- Takes the torque of a tilt gearmotor to the wheel on an actuator's lead screw.
- Lengths are from the motor's mounting face.
- Shaft: 14 in diameter, ends at 44, with a 5 x 5 x 20 key centred at 32. It has no shoulder and no end thread.
- Wheel: spur, 68 teeth, module 1.5, 20-degree pressure angle, toothed from 20 to 36. Its axis is 72 away.
- Room: radius 27 about the shaft, from 13 to 54; beyond lies the vent plug of the case's cover.
- Load: 22 N m at 52 rpm, either way, in short runs all day; 25 N m at the current limit.
- Greased, in a closed case.
- The motor may be changed in the field, so the piece must come off its shaft.
- 300 a year.

Centre distance and wheel settle the teeth: 2 x 72 / 1.5 = 96, less 68, leaves 28. The pitch diameter is 42, and the tips at 45 stay inside the room. The tooth force is 22 / 0.021 = 1050 N. On a 16 mm face that bends a tooth to about 1050 / (16 x 1.5 x 0.35) = 125 MPa, easy for 42CrMo4. Nitriding is for wear, as the pair starts and stops all day.

The bore is 14 with a broached keyway. Since the shaft offers nothing to clamp against, a hub 28 across and 9 long carries an M5 set screw, opposite the key. The hub's 7 mm wall gives the screw its thread, and slackening it frees the pinion. Teeth and hub together run from 20 to 45 and cover the whole key. The blank is turned, broached and hobbed; the bore is ground last.

The model, in CadQuery:

```python
"""Motor pinion; z = 0 is its toothed end, 20 from the motor's mounting face, and z points away from the motor."""

from math import acos, cos, degrees, pi, radians, sin, tan
import cadquery as cq

NECK_FILLET = 0.8  # at the shoulders of hardened pieces
TILT_SHAFT = (14, 44, 32)
PINION_KEY = (5, 20, 3, 2.4)
KEYWAY_PLAY = 0.06
KEYWAY_R = 0.5
GEAR_MODULE = 1.5
PINION_TEETH = 28
GEAR_FACE = 16
GEAR_BACKLASH = 0.06
PINION_HUB_D = 28
PINION_HUB = 9


def polar(r, angle):
    return r * cos(radians(angle)), r * sin(radians(angle))


def tooth_flank(module, teeth, backlash, pressure):
    """Radii and half angles of an involute flank of the tooth on +x, from the root to the tip."""
    pitch_r = module * teeth / 2
    base_r, root_r, tip_r = pitch_r * cos(radians(pressure)), pitch_r - 1.25 * module, pitch_r + module

    def involute(r):
        angle = acos(min(base_r / r, 1))
        return tan(angle) - angle

    radii = [root_r + (tip_r - root_r) * k / 5 for k in range(6)]
    half = (pi * module / 2 - backlash) / (2 * pitch_r) + involute(pitch_r)
    return [(r, degrees(half - involute(r))) for r in radii]


def gear_outline(module, teeth, backlash, pressure=20):
    """Involute teeth, the first one on +x."""
    flank = tooth_flank(module, teeth, backlash, pressure)
    (root_r, root_half), (tip_r, _) = flank[0], flank[-1]
    step = 360 / teeth
    outline = cq.Workplane("XY")
    for k in range(teeth):
        middle = k * step
        up = [polar(r, middle - half) for r, half in flank]
        down = [polar(r, middle + half) for r, half in flank]
        outline = (
            outline.spline(up)
            .threePointArc(polar(tip_r, middle), down[-1])
            .spline(down[::-1])
            .threePointArc(polar(root_r, middle + step / 2), polar(root_r, middle + step - root_half))
        )
    return outline.close()


def keyway(key, bore, length, corner=KEYWAY_R):
    depth = bore / 2 + key[3]
    return (
        cq.Workplane("XY")
        .center(depth / 2, 0)
        .rect(depth, key[0] + KEYWAY_PLAY)
        .extrude(length)
        .edges("|Z")
        .fillet(corner)
    )


def spur_gear(teeth, turn, hub_d, hub, bore, key):
    length = GEAR_FACE + hub
    return (
        gear_outline(GEAR_MODULE, teeth, GEAR_BACKLASH)
        .extrude(GEAR_FACE)
        .rotate((0, 0, 0), (0, 0, 1), turn)
        .union(cq.Workplane("XY").circle(hub_d / 2).extrude(length))
        .edges()
        .filter(lambda e: e.Length() > 3 * hub_d)
        .sort(lambda e: e.Center().z)[0]
        .fillet(NECK_FILLET)
        .cut(cq.Workplane("XY").circle(bore / 2).extrude(length))
        .cut(keyway(key, bore, length))
    )


pinion = spur_gear(PINION_TEETH, 180 / PINION_TEETH, PINION_HUB_D, PINION_HUB, TILT_SHAFT[0], PINION_KEY)
set_screw = (
    cq.Workplane("YZ", origin=(-PINION_HUB_D / 2, 0, GEAR_FACE + PINION_HUB / 2))
    .circle(5 / 2)
    .extrude(10, both=True)
)

result = pinion.cut(set_screw)
```
